- The engine of a pool cleaner: a soft valve that the passing water shuts, and that opens again by itself, about six times a second.
- Datum: the lower face of its chamber, z = 0; water flows toward +z.
- Chamber: a 35.8 mm lip up to z = 2, then a 37.2 mm seat for the seal, widening from z = 36 to 45.2 mm at z = 70. The valve is pushed in from below, must stop on the lower face, and is pushed out by hand.
- Downstream: a rigid tube of 28.5 mm outside diameter starts at z = 111, with a stop ridge at z = 127. A loose ring, 32.3 mm bore and 5 mm long, locks the joint at z = 116.3.
- 85 to 100 l/min with 0.3 bar available. Pebbles of 10 mm must pass.
- Six hours a day for 150 days, in chlorinated water.
- 40,000 a year, plus spares.

The waist must be narrow enough for the flow to shut and wide enough for a pebble. An eye of 11.2 × 27.6 mm has 222 mm². At 85 l/min the water runs at 6.4 m/s and its pressure falls by about 20 kPa, within the 30 kPa available. A TPE of 45 Shore A is soft enough to follow.

A season is 19 million beats, so the folds are the weak place. The eye's ends are already nearly folded and bend less than an oval's would. A 3 mm fin backs each fold, and five ribs stiffen each flat wall downstream. Life is to be tested.

At the mouth a 42 mm flange stops on the chamber. Four ribs of 38.6 mm are squeezed 0.7 mm a side behind the lip. The 27.1 mm cuff stretches over the tube, and a groove outside takes the locking ring.

Two slides part along the fold fins, and the piece is blown off one core, so the bore has no seam. The gate lies in line with one flat wall, which keeps the knit line away from the folds.

The model, in build123d:

```python
"""Diaphragm. Origin at the mouth, 6 mm below the chamber's lower face, which is the brief's z = 0. The flat waist closes along x.
MOUTH_S, INLET_S and LOCK_S are counted from 4 mm above that face; only their differences are used."""

import math
from build123d import *

MOUTH_S = -10
INLET_S = -4
LOCK_S = 112.3
INLET_LIP_L = 2
DIAPHRAGM_L, DIAPHRAGM_WALL, MOUTH_D, MOUTH_BORE = 133, 2.6, 42, 31.2
WAIST_ROWS = [(20, 16.8, 1), (34, 15.4, 1.05), (50, 12, 1.3), (66, 9.1, 1.5), (78, 8.5, 1.5), (90, 11, 1.35), (101, 15, 1.08), (110, 16.6, 1)]  # height, half the depth across the flats, and how pointed the folds are: an eye shuts with less strain than an oval
WAIST_HALF_WIDTH, FOLD_FIN_R, FOLD_FIN_T = 16.7, 18.4, 3
SEAL_RIBS, SEAL_PITCH, SEAL_D, SEAL_ROOT_D = 4, 3, 38.6, 35.6
STIFFENERS, STIFFENER_PITCH, STIFFENER_T = 5, 4.8, 2.2
CUFF_D, CUFF_GROOVE_D, CUFF_BORE = 34.6, 32.2, 27.1
LOCK_L = 5
BASE = (Align.CENTER, Align.CENTER, Align.MIN)


def turned(profile):
    """A polygon of (radius, height), revolved about z."""
    with BuildPart() as part:
        with BuildSketch(Plane.XZ):
            Polygon(*profile)
        revolve(axis=Axis.Z)
    return part.part


def diaphragm_waist(wall):
    with BuildPart() as part:
        for z, depth, pointed in WAIST_ROWS:
            with BuildSketch(Plane.XY.offset(z)):
                with BuildLine():
                    a, b = WAIST_HALF_WIDTH - wall, depth - wall
                    circle = [(math.cos(k * math.pi / 8), math.sin(k * math.pi / 8)) for k in range(16)]
                    Spline(*((b * x * abs(x) ** (pointed - 1), a * y) for x, y in circle), periodic=True)
                make_face()
        loft()
    return part.part


def diaphragm_bore():
    """The way of the water, from the mouth to the cuff."""
    low, high = WAIST_ROWS[0][0], WAIST_ROWS[-1][0]
    with BuildPart() as part:
        add(diaphragm_waist(DIAPHRAGM_WALL + 0.3))
        add(turned([(0, 0), (MOUTH_BORE / 2, 0), (14.5, 1.5), (14.2, low + 0.5), (0, low + 0.5)]))
        add(turned([(0, high - 0.5), (CUFF_BORE / 2, high - 0.5), (CUFF_BORE / 2 + 0.1, DIAPHRAGM_L - 1), (CUFF_BORE / 2 + 0.8, DIAPHRAGM_L), (0, DIAPHRAGM_L)]))
    return part.part


def diaphragm_outside():
    flange, low, high, lock = INLET_S - MOUTH_S, WAIST_ROWS[0][0], WAIST_ROWS[-1][0], LOCK_S - MOUTH_S
    root = SEAL_ROOT_D / 2
    ribs = [(r, flange + INLET_LIP_L + k * SEAL_PITCH + z) for k in range(SEAL_RIBS) for r, z in ((root, 0.05), (SEAL_D / 2, 0.25), (SEAL_D / 2, 0.9), (root, 2.1))]
    with BuildPart() as part:
        with BuildSketch(Plane.YZ):
            with Locations((0, high - 13)), GridLocations(STIFFENER_PITCH, 0, STIFFENERS, 1):
                SlotOverall(28, STIFFENER_T, rotation=90)
        extrude(amount=20, both=True)
        Cylinder(WAIST_HALF_WIDTH - 0.6, DIAPHRAGM_L, align=BASE, mode=Mode.INTERSECT)
        add(diaphragm_waist(0))
        with BuildSketch(Plane.YZ):
            Polygon((15, 30), (FOLD_FIN_R, 48), (FOLD_FIN_R, high - 12), (15.5, high + 3), (-15.5, high + 3), (-FOLD_FIN_R, high - 12), (-FOLD_FIN_R, 48), (-15, 30))
        extrude(amount=FOLD_FIN_T / 2, both=True)
        add(turned([(0, 0), (17, 0), (MOUTH_D / 2, flange - 2), (MOUTH_D / 2, flange), (root, flange), *ribs, (root, low + 1), (0, low + 1)]))
        add(turned([(0, high - 1), (CUFF_D / 2 - 0.3, high - 1), (CUFF_D / 2, high + 1), (CUFF_D / 2, lock - 0.2), (CUFF_GROOVE_D / 2, lock - 0.1), (CUFF_GROOVE_D / 2, lock + LOCK_L + 0.1),
                    (CUFF_D / 2, lock + LOCK_L + 0.2), (CUFF_D / 2, DIAPHRAGM_L - 2.5), (CUFF_GROOVE_D / 2, DIAPHRAGM_L), (0, DIAPHRAGM_L)]))
    return part.part


with BuildPart() as part:
    add(diaphragm_outside())
    add(diaphragm_bore(), mode=Mode.SUBTRACT)

result = part.part
```
